This cover closes the oil-filled gear chamber on top of a robot's turning column and carries the motor that drives it. Taking the column's axis as datum, the chamber is a 194 mm round opening on the axis joined by a 74 mm one 120 mm behind it, in a flat seat that reaches 122 mm from the axis and 24 mm round two points 179 mm behind and 59 mm to either side. The 12.5 kg motor stands upright over the rear opening, with a 130 mm pilot 7.5 mm long, four M10 screws on a 165 mm circle at 45 degrees and a pinion 60 mm across, whose mesh has only 0.12 mm of backlash; a 70 mm cable tube with four M5 screws on an 82 mm circle goes through on the axis, and a cable bracket needs two M8 threads, seen from the front 68 mm left and 8 mm forward, and 92 mm left and 8 mm back. An earth lead needs an M6 thread 22 mm left and 66 mm forward, and the oil filler plug is M10 x 1. The wheel that the pinion drives turns in a reducer centred in the column. Yearly need: 300.

The cover sets the gears' centre distance, so the motor's bore and the holes for the two 6 mm dowels that place it on the column are machined in one setting, in a plate of 6061-T6. The tube's bore has no part in this, as the wheel is centred in the column. One dowel fits a hole. The other stands in a short slot pointing at the first, so small errors in pin spacing don't jam the joint. The slot is milled afterwards from below, lined up on the two dowel holes, which are drilled right through the plate for this.

The plate is 26 mm thick. That gives the M10 motor screws 19 mm of thread in blind holes, so no oil climbs the threads. The outline is a 238 mm round that runs out to two corners of 14 mm radius, which wrap the rear motor screws.

An O-ring groove, 3 mm wide and 1.5 mm deep, follows both openings in the column and keeps 2.5 mm of flat land inside it. The eight M8 screws stand outside the groove with their heads sunk 9 mm. The motor and tube bores have long lead-in cones for the O-rings on their pilots, and under the motor a 68 mm passage lets the pinion through. A threaded hole on top takes the oil filler plug.

The part in build123d (millimetres):

```python
"""Gear cover."""

import math
from typing import NamedTuple
from build123d import *

LEAD_IN = 0.5
SLIP = 0.04  # a pilot's clearance, off the shaft
PRESS = 0.02
PITCH = {3: 0.5, 4: 0.7, 5: 0.8, 6: 1, 8: 1.25, 10: 1.5, 16: 2}
CLEARANCE = {3: 3.4, 4: 4.5, 5: 5.5, 6: 6.6, 8: 9, 10: 11}
COUNTERBORE = {3: 6.5, 4: 8, 5: 10, 6: 11, 8: 15, 10: 18}
POINT = math.tan(math.radians(20))
PILOT_DEPTH = 7
SEAL_WIDTH, SEAL_DEPTH = 3, 1.5  # the groove squeezes an O-ring's 2 mm cord by a quarter
CONE_DEEP, CONE_ANGLE = 2, 20  # the lead-in of a bore that a pilot with an O-ring enters: its mouth is wider than the ring
CONE_WIDE = CONE_DEEP * math.tan(math.radians(CONE_ANGLE))
MOTOR_PILOT = PILOT_DEPTH + 1  # leaves a land behind cone and ring, which centres the motor
WASHERS = {5: (5.3, 10, 1), 6: (6.4, 12, 1.6)}  # ISO 7089, hardened, under the heads of ring screws that bear on aluminium
LOCK_WASHERS = {5: (5.4, 9, 2.2), 8: (8.7, 13.5, 2.5)}  # wedge-locking pairs, under screws that clamp only a thin wall
SMALL_PIN, RING_PIN_LENGTH, PIN_SLIP = 4, 10, 0.02


def level(z, x=0, y=0, way=1):
    return Plane((x, y, z), x_dir=(1, 0, 0), z_dir=(0, 0, way))


def polar(radius, degrees):
    return radius * math.cos(math.radians(degrees)), radius * math.sin(math.radians(degrees))


def ring(count, diameter, start=0):
    return tuple(polar(diameter / 2, start + 360 * k / count) for k in range(count))


class Screws(NamedTuple):
    """A set of screws. face: where the thread begins, its normal toward the heads; grip: from there to under the heads; pin: where a dowel clocks the joint."""

    size: int
    length: int
    grip: float
    points: tuple
    face: Plane = Plane.XY
    standard: str = "ISO4762"
    pin: tuple = ()

    @property
    def thread_depth(self):
        return math.ceil(self.length - self.grip + 1.5 * PITCH[self.size])

    @property
    def drill_depth(self):
        return self.thread_depth + 2 * PITCH[self.size]

    @property
    def on_washers(self):
        return self._replace(grip=self.grip + WASHERS[self.size][2])

    @property
    def on_lock_washers(self):
        return self._replace(grip=self.grip + LOCK_WASHERS[self.size][2])

    def moved(self, place):
        return self._replace(face=Plane(place * self.face.location))

    def within(self, place):
        """The same set in the coordinates of a piece that stands at place."""
        return self.moved(place.inverse())

    def spots(self, rise=0):
        return [self.face.location * Pos(u, v, rise) for u, v in self.points]


PANEL_THICK = 6
EARTH_AT = (80, 11)
EARTH_LUG = 2
PANEL_EARTHS = [Screws(6, 8, EARTH_LUG, (EARTH_AT,), face) for face in (level(PANEL_THICK), level(0, way=-1))]  # on the robot's connector plate; the cover's earth screw is like the first
A1_MODULE = 2
A1_PINION_TEETH = 28
A1_WHEEL_TEETH = 92
A1_OFFSET = A1_MODULE * (A1_PINION_TEETH + A1_WHEEL_TEETH) / 2
TUBE_OUTER = 70
TUBE_FLANGE_THICK = 6
COLUMN_TOP = 178
PINION_ROOM = 74
COVER_THICK = 26
COVER_TOP = COLUMN_TOP + COVER_THICK
COVER_RIM = ((0, 0, 119), (59, 179, 14), (-59, 179, 14))
COVER_GROOVE = ((0, 0, 101), (0, A1_OFFSET, 41))  # the O-ring's way round wheel and pinion
COVER_SCREWS = Screws(8, 30, 17, (*(polar(109, a) for a in (20, 160, 205, 250, 290, 335)), (80, 105), (-80, 105)), level(COLUMN_TOP))
COVER_PINS, COVER_PIN = (polar(109, 0), polar(109, 228)), 6
SLOT_TRAVEL, SLOT_DEEP = 0.5, 12  # the cover's second pin stands in a short slot that points at the first
COVER_PLUG = (70, -50)
COVER_EARTH = PANEL_EARTHS[0]._replace(points=((-22, -66),), face=level(COVER_TOP))
TUBE_SCREWS = Screws(5, 16, TUBE_FLANGE_THICK, ring(4, 82, 45), level(COVER_TOP))


class Motor(NamedTuple):
    """A servomotor with brake and resolver. Its hollow shaft takes a shank with two flats; those of the main axes are tapers, which the centre screw draws tight."""

    flange: int
    flange_thick: int
    body: int
    pilot: int
    circle: int
    screw: int
    shield: int  # lengths from the flange face
    stator: int
    brake: int
    length: int
    cap: int
    shank: int
    flats: int
    centre_screw: int
    plug: int
    plug_at: int
    plug_foot: int
    taper: float = 0

    def screws(self, length):
        return Screws(self.screw, length, self.flange_thick, ring(4, self.circle, 45), level(0, way=-1))


A1_MOTOR = Motor(142, 14, 122, 130, 165, 10, 30, 165, 212, 245, 104, 15, 10, 5, 23, 190, 61, 1 / 10)
A1_DRIVE = Plane((0, A1_OFFSET, COVER_TOP), x_dir=(0, 1, 0), z_dir=(0, 0, -1)).location
A1_MOTOR_SCREWS = A1_MOTOR.screws(30).moved(A1_DRIVE)
PLUG_THREAD = 10
SHEET = 6
BRACKET_SCREWS = Screws(8, 25, SHEET, ((-68, -8), (-92, 8)), level(COVER_TOP)).on_lock_washers
CUT = Mode.SUBTRACT


def polygon(points, plane=Plane.XY):
    return Face(Wire.make_polygon([plane.from_local_coords((*p, 0)[:3]) for p in points]))


def spun(profile, plane=Plane.XY):
    """The solid of a (radius, height) profile about the plane's normal."""
    return Solid.revolve(polygon([(r, 0, h) for r, h in profile], plane), 360, Axis(plane.origin, plane.z_dir))


def turn(profile, plane=Plane.XY, mode=Mode.ADD, arc=360):
    """Revolves a (radius, height) profile about the plane's normal. A third number rounds that corner."""
    section = polygon([(r, 0, h) for r, h, *_ in profile], plane)
    for r, h, radius in (corner for corner in profile if len(corner) > 2):
        section = section.fillet_2d(radius, section.vertices().sort_by_distance(plane.from_local_coords((r, 0, h)))[:1])
    revolve(section, Axis(plane.origin, plane.z_dir), arc, mode=mode)


def bore(plane, diameter, depth, sealed=False):
    """A seat sunk into the plane, with a lead-in: the long cone, if an O-ring seals in it."""
    r, (wide, deep) = diameter / 2, (CONE_WIDE, CONE_DEEP) if sealed else (LEAD_IN, LEAD_IN)
    turn([(0, 0), (r + wide, 0), (r, -deep), (r, -depth), (0, -depth)], plane, CUT)


def sink(plane, points, profile):
    """The same hole at each point."""
    hole = spun(profile)
    add([hole.moved(plane.location * Pos(u, v)) for u, v in points], mode=CUT)


def drill(plane, points, diameter, depth, point=0):
    sink(plane, points, [(0, 0), (diameter / 2, 0), (diameter / 2, -depth), (0, -depth - point * diameter / 2)])


def thread_profile(size, pitch, thread, drilled, point):
    core = (size - pitch) / 2
    return [(0, 0), (size / 2, 0), (size / 2, -thread), (core, -thread), (core, -drilled), (0, -drilled - point * core)]


def tap(screws, through=0, point=POINT):
    """The tapped holes of a set of screws: blind, or through that thickness. Their dowel is pressed in on this side."""
    if screws.pin:
        drill(screws.face, [screws.pin], SMALL_PIN - PRESS, RING_PIN_LENGTH / 2 + 1, point)
    if through:
        drill(screws.face, screws.points, screws.size, through)
    else:
        sink(screws.face, screws.points, thread_profile(screws.size, PITCH[screws.size], screws.thread_depth, screws.drill_depth, point))


def clear(screws, counterbore=0, across=0):
    """The clearance holes of a set of screws, counterbored that far above the heads' seat; across: for washers wider than the heads."""
    r, wide, top = CLEARANCE[screws.size] / 2, (across or COUNTERBORE[screws.size]) / 2, screws.grip + counterbore
    sink(screws.face, screws.points, [(0, 0), (r, 0), (r, screws.grip), *([(wide, screws.grip), (wide, top)] if counterbore else []), (0, top)])
    if screws.pin:
        drill(screws.face.offset(screws.grip), [screws.pin], SMALL_PIN + PIN_SLIP, screws.grip)


def tangent(a, b):
    """From circle (u, v, r) to circle, anticlockwise: (angle of its normal, first circle, next circle)."""
    return (math.atan2(b[1] - a[1], b[0] - a[0]) - math.acos((a[2] - b[2]) / math.dist(a[:2], b[:2]))) % math.tau, a, b


def tangents(circles):
    """The outer tangents round circles."""
    def outermost(angle, a, _):
        reach = [u * math.cos(angle) + v * math.sin(angle) + r for u, v, r in (a, *circles)]
        return max(reach) < reach[0] + 1e-6

    return sorted(side for a in circles for b in circles if math.dist(a[:2], b[:2]) > abs(a[2] - b[2]) and outermost(*(side := tangent(a, b))))


def enclosed(sides, grow, plane):
    """The face inside a band along these tangents. A circle of negative radius presses on the band from outside."""
    def on(circle, angle):
        return plane.from_local_coords((circle[0] + (circle[2] + grow) * math.cos(angle), circle[1] + (circle[2] + grow) * math.sin(angle), 0))

    rim = []
    for (angle, a, b), (after, _, _) in zip(sides, sides[1:] + sides[:1]):
        wrap = (after - angle) % math.tau - math.tau * (b[2] < 0)
        rim += [Edge.make_line(on(a, angle), on(b, angle)), Edge.make_three_point_arc(on(b, angle), on(b, angle + wrap / 2), on(b, after))]
    return Face(Wire(rim))


def hull(circles, grow=0, plane=Plane.XY):
    """The face that a band round the circles (u, v, r) encloses."""
    return enclosed(tangents(circles), grow, plane)


def slab(circles, plane, low, high, mode=Mode.ADD, grow=0):
    extrude(hull(circles, grow, plane.offset(low)), high - low, dir=plane.z_dir, mode=mode)


def pin_slot(centre, pin, diameter):
    """It points at what centres the joint, so that its pin only clocks it."""
    (u0, v0), (u, v) = centre, pin
    du, dv = polar(SLOT_TRAVEL, math.degrees(math.atan2(v - v0, u - u0)))
    return tuple((u + way * du, v + way * dv, (diameter + SLIP) / 2) for way in (1, -1))


def cover_slot():
    return pin_slot(*COVER_PINS, COVER_PIN)


place = Pos(0, 0, COLUMN_TOP)
with BuildPart() as cover:
    slab(COVER_RIM, Plane.XY, 0, COVER_THICK)
    extrude(hull(COVER_GROOVE, SEAL_WIDTH / 2) - hull(COVER_GROOVE, -SEAL_WIDTH / 2), SEAL_DEPTH, dir=(0, 0, 1), mode=CUT)
    bore(level(COVER_THICK), TUBE_OUTER, COVER_THICK, sealed=True)
    bore(level(COVER_THICK, y=A1_OFFSET), A1_MOTOR.pilot, MOTOR_PILOT, sealed=True)
    drill(level(COVER_THICK), [(0, A1_OFFSET)], PINION_ROOM - 6, COVER_THICK)
    clear(COVER_SCREWS.within(place), COVER_THICK - COVER_SCREWS.grip)
    for screws in (A1_MOTOR_SCREWS, TUBE_SCREWS, BRACKET_SCREWS, COVER_EARTH):
        tap(screws.within(place))
    drill(level(COVER_THICK), COVER_PINS, COVER_PIN + 0.02, COVER_THICK)
    slab(cover_slot(), Plane.XY, 0, SLOT_DEEP, CUT)
    drill(level(COVER_THICK), [COVER_PLUG], PLUG_THREAD, COVER_THICK)

result = cover.part
```
